A robot's round base is closed at the back by a cover that technicians remove first. Datum: the floor midway between the drive wheels; y is aft.

- The hip covers end on a line from y = 90 at height 25 to y = 116 at height 400. The rear panel's edge falls from 401 at the sides to about 357 at the back.
- Two charging bars, 50 × 6 mm, come through at heights 122 and 148; their tips are at y = 258 and must stand at least 5 mm proud.
- A switch and two sockets, 30 mm apart, at 190. A docking receiver at 94.
- Range sensors in sleeves for 19 mm holes: ±80 at 190. Two more sensors look out at about ±125, height 253.
- M4 threads on each side: (107, 94), (118, 226), (127, 354), as y and height.

Feet and trolleys will knock it. Indoors, 600 a year, no painting.

Knocks call for a tough plastic, and the size, about 520 mm wide and 375 mm high, rules out a mould at 600 a year. I vacuum-form 3 mm ABS, coloured through. The bowl shape opens forward, so it leaves its tool and the robot in the same direction.

The outside continues the round of the hips. It lies near y = 250 at the lower charging bar and 251 at the upper one, so their tips stand about 8 and 7 mm proud. Each bar has its own opening, 54 × 8.5 mm, which keeps fingers and dirt out better than one large window.

The switch and both sockets share a window of 94 × 32 mm, and the receiver looks through one of 20 × 10 mm. Four 19 mm holes serve the sensors. They are drilled square to the skin, so the sleeves seat evenly.

Three countersunk holes on each side take M4 screws flush. All six lie near the seam, where the cover would otherwise gape.

CAD program (build123d, mm):

```python
"""Rear cover. The result's origin lies on the seam's plane, at y = 116 and height 400 from the brief's datum; its y runs up the seam, its z looks aft and 4 degrees down, and its x is reversed."""

from functools import cache
from math import cos, radians, sin, tan
from build123d import *

WALL = 3
SKIRT_Z = 25
COVER_Y, COVER_Z, COVER_TILT = 116, 400, 4  # the seam of the rear base cover
BELT_Z, BELT_FALL = 440, 0.335  # the lower edge of the rear panel, at y = 0 and for each mm aft
SLOT_TOP = 247
HIP_BANDS = [
    [(-30, -30, -30, 235, -213, 241, 0, 2), (164, 164, 164, 267, -264, 252, 0, 2)],
    [(240, 221, 215, 277, -211, 254, 0, 1.9), (294, 296, 326, 289, -240, 256, -8, 1.9)],
    [(294, 296, 326, 289, -240, 256, -8, 1.9), (335, 345, 350, 277, -256, 250, -20, 2), (390, 400, 385, 266, -247, 244, -32, 2.05),
     (460, 462, 440, 257, -242, 246, -35, 2.15), (530, 530, 515, 252, -256, 256, -35, 2.35), (600, 600, 600, 251, -239, 266, -35, 2.4)],
]
COVER_SCREWS_AT = [(107, 94), (118, 226), (127, 354)]
CONTACT_Z = (122, 148)
CONTACT_BAR = (50, 20, 6)
SHEET = 2
SHELF_Z = SLOT_TOP + WALL
SHELF_T = 3
SHELF_TOP = SHELF_Z + SHELF_T
CLIFF_PITCH = 26
CLIFF_DIP = 30
CLIFF_TURN = 20
CLIFFS_AT = [(90, -140), (115, 200)]
CLIFF_SEAT = 15
CLIFF_FIX = (11, -10)
PORT_ROW = 190
PORT_PITCH = 30
BEACON_Z = 94
SONAR_D = 19
SONAR_AT = (80, 190)
SUNK_HEAD = 8.96
SUNK_CLEAR = 5


def leaning(origin, degrees_back, out):
    """The plane of a face that looks along y (out is 1 or -1) and leans back; its own y runs up the face."""
    return Plane(origin, (-out, 0, 0), (0, out * cos(radians(degrees_back)), sin(radians(degrees_back))))


COVER = leaning((0, COVER_Y, COVER_Z), -COVER_TILT, 1)
SIDES = (1, -1)
UP = Vector(0, 0, 1)


def outline(corners, plane=Plane.XY):
    """A face through corners (u, v) or (u, v, radius); a list among them is a spline."""
    ends = [(Vector(*c[0]), Vector(*c[-1])) if isinstance(c, list) else (Vector(*c[:2]),) * 2 for c in corners]
    runs = []
    for i, c in enumerate(corners):
        if isinstance(c, list):
            runs.append((*ends[i], Edge.make_spline([Vector(*p) for p in c])))
        elif len(c) > 2 and c[2]:
            p = ends[i][0]
            a, b = (ends[i - 1][1] - p).normalized(), (ends[(i + 1) % len(ends)][0] - p).normalized()
            half = radians(a.get_angle(b)) / 2
            start, end = p + a * (c[2] / tan(half)), p + b * (c[2] / tan(half))
            runs.append((start, end, Edge.make_three_point_arc(start, p + (a + b).normalized() * (c[2] / sin(half) - c[2]), end)))
        else:
            runs.append((*ends[i], None))
    edges = []
    for (_, end, edge), (start, _, _) in zip(runs, runs[1:] + runs[:1]):
        edges += [edge] * bool(edge) + ([Edge.make_line(end, start)] if (end - start).length > 1e-4 else [])
    face = Face(Wire(edges))
    return plane * (face if face.normal_at().Z > 0 else -face)


def both(half):
    """Corners with their mirror images about u = 0."""
    flip = lambda c: [flip(p) for p in c[::-1]] if isinstance(c, list) else (-c[0], *c[1:])
    return half + [flip(c) for c in half[::-1]]


def oblong(width, height, radius, plane=Plane.XY):
    return outline(both([(width / 2, -height / 2, radius), (width / 2, height / 2, radius)]), plane)


def seen(plane, point):
    """Where a point lies on a plane, seen square to it."""
    return tuple(plane.to_local_coords(Vector(point)))[:2]


def prism(face, low=-700, high=700):
    return Solid.extrude(face.translate(face.normal_at() * low), face.normal_at() * (high - low))


def between(rows, at):
    """The row at a value of its first size, on curves that pass through the rows and never overshoot them."""
    rows = sorted(rows)
    rates = [[(v - u) / (b[0] - a[0]) for u, v in zip(a, b)] for a, b in zip(rows, rows[1:])]
    slopes = [rates[0], *([2 * p * q / (p + q) if p * q > 0 else 0 for p, q in zip(a, b)] for a, b in zip(rates, rates[1:])), rates[-1]]
    k = max(0, min(len(rows) - 2, sum(r[0] <= at for r in rows) - 1))
    h = rows[k + 1][0] - rows[k][0]
    t = (at - rows[k][0]) / h
    return [(1 + 2 * t) * (1 - t) ** 2 * a + t * (1 - t) ** 2 * h * p + t * t * (3 - 2 * t) * b + t * t * (t - 1) * h * q
            for a, b, p, q in zip(rows[k], rows[k + 1], slopes[k], slopes[k + 1])]


def steps(low, high, count):
    return [low + (high - low) * k / (count - 1) for k in range(count)]


def inset(ribs, wall):
    """Ribs that run anticlockwise, one above the other, moved level to lie a wall further in."""
    near = lambda items, k: items[min(k + 1, len(items) - 1)] - items[max(k - 1, 0)]
    normal = lambda i, j: near(ribs[i], j).cross(near([rib[j] for rib in ribs], i)).normalized()
    return [[p - Vector(n.X, n.Y, 0) * (wall / (1 - n.Z**2)) for j, p in enumerate(rib) for n in [normal(i, j)]] for i, rib in enumerate(ribs)]


def lofted(bands, behind=lambda rib: []):
    """A solid that is smooth within each band of ribs and creased between them; behind gives the corners that close a rib."""
    def wire(rib):
        back = [rib[-1], *behind(rib), rib[0]]
        return Wire([Edge.make_spline(rib, parameters=list(range(len(rib)))), *map(Edge.make_line, back, back[1:])])
    faces = [f for band in bands for f in Shell.make_loft([wire(rib) for rib in band]).faces()]
    return Solid(Shell([*faces, Face(wire(bands[0][0])), Face(wire(bands[-1][-1]))])).fix()


def spot(solid, point, way):
    """The plane that touches a solid where it is met coming in against way; its z looks out, its x is level."""
    way = Vector(way).normalized()
    at, normal = max(solid.find_intersection_points(Axis(point, way)), key=lambda hit: hit[0].dot(way))
    normal = normal if normal.dot(way) > 0 else -normal
    return Plane(at, UP.cross(normal), normal)


def hip_rib(z_front, z_side, z_rear, half, nose, tail, widest, full):
    points = []
    for turn in map(radians, steps(-84, 264, 41)):
        c, s = cos(turn), sin(turn)
        n = full if s < 0 else 2
        r = (abs(c) ** n + abs(s) ** n) ** (-1 / n)
        points.append(Vector(half * r * c, widest + r * s * (tail - widest if s > 0 else widest - nose), z_side + s * (z_rear - z_front) / 2 + s * s * ((z_rear + z_front) / 2 - z_side)))
    return points


@cache
def hips(wall=0, blunt=0):
    """The round base, from the skirt's hem to the waist; blunt draws its crease in."""
    *straight, flare = HIP_BANDS
    flare = [between([(r[1], *r) for r in flare], z)[1:] for z in steps(flare[0][1], flare[-1][1], 11)]
    skirt, cone, flare = [inset([hip_rib(*row) for row in band], wall) for band in (*straight, flare)]
    crease = [(a + b) / 2 - Vector(a.X, a.Y).normalized() * blunt for a, b in zip(cone[-1], flare[0])]
    return lofted([skirt, [skirt[-1], cone[0]], [cone[0], crease], [crease, *flare[1:]]])


def belt_z(y):
    return BELT_Z - BELT_FALL * y


def hip_point(y, z, wall=0):
    return spot(hips(wall), (0, y, z), (1, 0, 0)).origin


def rear_cover_line():
    at = lambda x, z: seen(COVER, spot(hips(), (x, 0, z), (0, 1, 0)).origin)
    belt = [seen(COVER, hip_point(y, belt_z(y))) for y in (COVER_Y - 8, 140, 170, 200, 225, 240)]
    hem = [at(x, SKIRT_Z) for x in (229, 200, 150, 80)]
    mirrored = lambda run, middle: run + [middle] + [(-u, v) for u, v in run[::-1]]
    wide = 300
    return outline([mirrored(belt, at(0, belt_z(247))), (wide, belt[0][1]), (wide, hem[0][1]), mirrored(hem, at(0, SKIRT_Z))[::-1], (-wide, hem[0][1]), (-wide, belt[0][1])], COVER)


def pairs(*points):
    return [(side * x, *rest) for x, *rest in points for side in SIDES]


def above(points, z):
    return [Pos(x, y, z) for x, y in points]


def below(points, z):
    return [Location((x, y, z), (180, 0, 0)) for x, y in points]


def within(frames, places):
    return [frame * place for frame in frames for place in places]


def flipped(plane):
    """The same plane on the other side of the robot."""
    other = lambda v: Vector(-v.X, v.Y, v.Z)
    return Plane(other(plane.origin), -other(plane.x_dir), other(plane.z_dir))


def sided(*planes):
    return [p.location for plane in planes for p in (plane, flipped(plane))]


def met(plane, point, way):
    """The plane, moved to where a line meets it."""
    point, way = Vector(point), Vector(way)
    return Plane(point + way * ((plane.origin - point).dot(plane.z_dir) / way.dot(plane.z_dir)), plane.x_dir, plane.z_dir)


REAR_SONARS = sided(spot(hips(), (SONAR_AT[0], 0, SONAR_AT[1]), (0, 1, 0)))
CLIFF_BRACKETS = [Location((side * x, y, SHELF_TOP), (0, 0, -side * (CLIFF_TURN if y > 0 else 180 - CLIFF_TURN))) for x, y in CLIFFS_AT for side in SIDES]
CLIFF_FACE = leaning((0, 0, 0), -CLIFF_DIP, 1).location * Pos(0, CLIFF_SEAT)
CLIFF_HOLES, CLIFF_FOOT_HOLES = within([CLIFF_FACE], below(pairs((CLIFF_PITCH / 2, 0)), -SHEET)), above(pairs(CLIFF_FIX), SHEET)
CLIFF_SENSORS, CLIFF_SCREWS, CLIFF_FOOT_SCREWS = (within(CLIFF_BRACKETS, places) for places in ([CLIFF_FACE], CLIFF_HOLES, CLIFF_FOOT_HOLES))
CLIFF_EYES = sided(spot(hips(), CLIFF_SENSORS[2].position, Plane(CLIFF_SENSORS[2]).z_dir))  # the rear pair looks out of the rear cover
COVER_SCREWS = sided(*(spot(hips(), (0, *at), (1, 0, 0)) for at in COVER_SCREWS_AT))


def drill(places, d, depth=8):
    with Locations(*places):
        Hole(d / 2, depth)


def countersink(places, d=SUNK_CLEAR, over=0.2):
    """Holes for sunk screws; the cone runs out so far above the head."""
    head = SUNK_HEAD / 2
    tool = Solid.revolve(outline([(0, -8), (d / 2, -8), (d / 2, d / 2 - head), (head + over, over), (0, over)], Plane.XZ), 360, Axis.Z)
    add([place * tool for place in places], mode=Mode.SUBTRACT)


def laid(part, plane):
    """A piece in the frame that it is drawn from."""
    with BuildPart() as piece:
        add(plane.location.inverse() * part)
    return piece.part


opening = lambda z, *size: prism(oblong(*size, COVER.shift_origin(met(COVER, spot(hips(WALL / 2), (0, 0, z), (0, 1, 0)).origin, COVER.z_dir).origin)))
with BuildPart() as shell:
    add(hips())
    add(prism(rear_cover_line(), 0, 300), mode=Mode.INTERSECT)
    add(hips(WALL), mode=Mode.SUBTRACT)
    add([opening(z, CONTACT_BAR[0] + 4, CONTACT_BAR[2] + 2.5, 3.5) for z in CONTACT_Z], mode=Mode.SUBTRACT)
    add([opening(PORT_ROW, 3 * PORT_PITCH + 4, 32, 8), opening(BEACON_Z, 20, 10, 4)], mode=Mode.SUBTRACT)  # service and docking windows
    countersink(COVER_SCREWS)
    drill(REAR_SONARS + CLIFF_EYES, SONAR_D)

result = laid(shell.part, COVER)
```
